Design the right side of the front section of a robot's control cabinet. It encloses; it carries no arm. Datum: the cabinet's front at the top of the 150 mm high base under it, y rearward, z up; the outer face lies 230 mm from the cabinet's middle.

- Front panel: its corner, 2 mm sheet folded at 45°, ends at y 28 on the outer face and at y 29.4 on the inner one.
- Top sheet: its underside rises at 45° from z 697 at y 0 to z 968 at y 271, then runs level.
- The next cabinet section begins at y 790.5. A 2 mm steel angle backs the joint from z 40 to 950; it lies on the inner faces from y 770 to 810 and is spot-welded to this wall.
- Base: M6 threads at y 66, 412 and 758, 10 mm outside the outer face.
- A 0.42 kg filter fan with a 119 mm square body, centred at y 542, z 855; M4 screws 66 mm each way from its centre.
- IP54, dust and splashes.
- 150 a year.

A cover without structural load can be thin sheet: 2 mm DC01, laser-cut, bent once, and powder-coated after welding.

The foot turns outward by 20 mm, because the threads lie outside the wall. The section can thus be slid into place complete and screwed on from outside. The flange's free corners are rounded to 8 mm.

The top edge follows the underside of the top sheet, slope and level part alike, so the two meet in one continuous seam that can be welded and ground. The wall runs from y 29.4 to 789.5, which leaves a 1 mm gap to the next section. For IP54, a bead of sealant closes this gap over its whole height, and another goes under the foot.

The fan gets a 120 mm square opening with 6 mm corners, 0.5 mm clear of its body on each side, and four 4.5 mm holes.

The part in build123d (millimetres):

```python
"""Right wall."""

import math
from collections import namedtuple
from build123d import *

G18, G14, G12 = 9.73, 13.16, 20.96  # ISO 228 pipe threads G1/8, G1/4 and G1/2
PITCH = {3: 0.5, 4: 0.7, 5: 0.8, 6: 1, 8: 1.25, 10: 1.5, 16: 2, G18: 0.907, G14: 1.337, G12: 1.814}
CORE = {3: 2.5, 4: 3.3, 5: 4.2, 6: 5, 8: 6.8, 10: 8.5, 16: 14, G18: 8.8, G14: 11.8, G12: 19}
CLEAR = {3: 3.4, 4: 4.5, 5: 5.5, 6: 6.6, 8: 9, 10: 11, 16: 17.5}
DRILL_POINT = 140
CAST_R = 3
CAB_W, CAB_L, CAB_H, CAB_CORNER = 460, 1380, 970, 28
SHEET, BEND_R, SECTION_GAP = 2, 2, 0.5
SLOPE_Z = 700  # the top sheet's outer face rises from here, at y 0, at 45 degrees
SEAM_Y = (790, 1130)
FOOT_FLANGE, FOOT_SCREW_X = 20, 240
FRONT_SCREW_Y = (66, 412, 758)
VENT_HOLE = 120
VENT_SCREW = 66
SIDE_VENT = (542, 855)
Holes = namedtuple("Holes", "name face spots d depth kind blind bore sink", defaults=("drill", False, None, None))
Holes.__doc__ = "A set of like holes in a face: drilled, tapped or reamed; bore is a counterbore's (diameter, depth), sink a countersink's diameter."


def square_of(half):
    return [(x, y) for x in (-half, half) for y in (-half, half)]


def up(z):
    return Plane.XY.offset(z)


def drilled_depth(holes):
    """How deep the full diameter of a blind hole's drill goes."""
    return holes.depth + {"drill": 0, "ream": 1, "tap": 1.6 * PITCH.get(holes.d, 0)}[holes.kind]


def drill_size(holes):
    return {"drill": holes.d, "ream": holes.d - 0.2, "tap": CORE.get(holes.d)}[holes.kind]


def chamfered(points):
    """Corners (r, z, chamfer) of a section, as plain points."""
    out = []
    for k, point in enumerate(points):
        here = Vector(*point[:2])
        beside = [Vector(*points[j][:2]) for j in (k - 1, (k + 1) % len(points))] if len(point) > 2 else []
        out += [here + (p - here).normalized() * point[2] for p in beside] or [here]
    return [(p.X, p.Y) for p in out]


def half_section(points, rounded=()):
    with BuildSketch(Plane.XZ) as sketch:
        Polygon(*chamfered(points), align=None)
        for corner in rounded:
            fillet(sketch.vertices().sort_by_distance(corner)[0], CAST_R)
    return sketch.sketch


def spin(points, mode=Mode.ADD, rounded=()):
    """Revolves a half section about z."""
    revolve(half_section(points, rounded), Axis.Z, mode=mode)


def hole_shape(holes):
    r, points = holes.d / 2, []
    if holes.bore:
        points += [(holes.bore[0] / 2, 0), (holes.bore[0] / 2, -holes.bore[1]), (r, -holes.bore[1])]
    elif holes.sink:
        points += [(holes.sink / 2, 0), (r, r - holes.sink / 2)]
    else:
        points += [(r, 0)]
    points += [(r, -holes.depth)]
    if holes.blind:
        core, floor = drill_size(holes) / 2, drilled_depth(holes)
        points += [(core, -holes.depth), (core, -floor)] * (holes.kind != "drill")
        points += [(0, -floor - core / math.tan(math.radians(DRILL_POINT / 2)))]
    else:
        points += [(0, -holes.depth)]
    with BuildPart() as hole:
        spin([(0, 0), *points])
    return hole.part


def drill(*sets):
    add([holes.face.location * Pos(*spot) * shape for holes in sets for shape in [hole_shape(holes)] for spot in holes.spots], mode=Mode.SUBTRACT)


def folded(plane, points, t=SHEET, r=BEND_R):
    """The section of a bent sheet: one of its faces runs through the points, and the metal lies to the left of them."""
    line = [Vector(*p) for p in points]
    ways = [(b - a).normalized() for a, b in zip(line, line[1:])]
    lefts = [Vector(-w.Y, w.X) for w in ways]
    other = [p + (a + b) * t / (1 + a.dot(b)) for p, a, b in zip(line, lefts[:1] + lefts, lefts + lefts[-1:])]
    with BuildSketch(plane) as sketch:
        Polygon(*line, *other[::-1], align=None)
        for k in range(1, len(line) - 1):
            outside, inside = (line[k], other[k]) if ways[k - 1].cross(ways[k]).Z > 0 else (other[k], line[k])
            fillet(sketch.vertices().sort_by_distance(inside)[0], r)
            fillet(sketch.vertices().sort_by_distance(outside)[0], r + t)
    return sketch.sketch


def window(plane, at, w, h, r=0):
    with BuildSketch(plane) as sketch:
        with Locations(at):
            RectangleRounded(w, h, r) if r else Rectangle(w, h)
    return sketch.sketch


HALF, SQRT2 = CAB_W / 2, math.sqrt(2)
UNDER_SLOPE = SLOPE_Z - SHEET * SQRT2
KNEE_Y = CAB_H - SHEET - UNDER_SLOPE
RIGHT_WALL = Plane((HALF, 0, 0), x_dir=(0, 1, 0), z_dir=(1, 0, 0))


def vent_opening(wall, x, y):
    extrude(window(wall, (x, y), VENT_HOLE, VENT_HOLE, 6), -SHEET, mode=Mode.SUBTRACT)
    drill(Holes("fan screws", wall, [(x + u, y + v) for u, v in square_of(VENT_SCREW)], CLEAR[4], SHEET))


def wall_with_foot(part, side, y0, y1, screws, top=()):
    """A side wall from y0 to y1 with its foot flange turned outward, and perhaps a lip at the top."""
    points = [*(top or [(HALF - SHEET, CAB_H - SHEET)]), (HALF - SHEET, 0), (HALF + FOOT_FLANGE, 0)]
    extrude(folded(Plane.XZ.offset(-y0), [(side * x, z) for x, z in points][::side]), y1 - y0, dir=(0, 1, 0))
    fillet(part.edges().filter_by(Axis.Z).group_by(Axis.X)[-1 if side > 0 else 0], 8)
    drill(Holes("foot screws", up(SHEET), [(side * FOOT_SCREW_X, y) for y in screws], CLEAR[6], SHEET))


def front_wall(part, side):
    wall_with_foot(part, side, CAB_CORNER + SHEET / SQRT2, SEAM_Y[0] - SECTION_GAP, FRONT_SCREW_Y)
    above = folded(Plane.YZ, [(0, UNDER_SLOPE), (KNEE_Y, CAB_H - SHEET), (CAB_L, CAB_H - SHEET)], t=CAB_H / 4)
    extrude(above, CAB_W, both=True, mode=Mode.SUBTRACT)


with BuildPart() as wall:
    front_wall(wall, 1)
    vent_opening(RIGHT_WALL, *SIDE_VENT)

result = wall.part
```
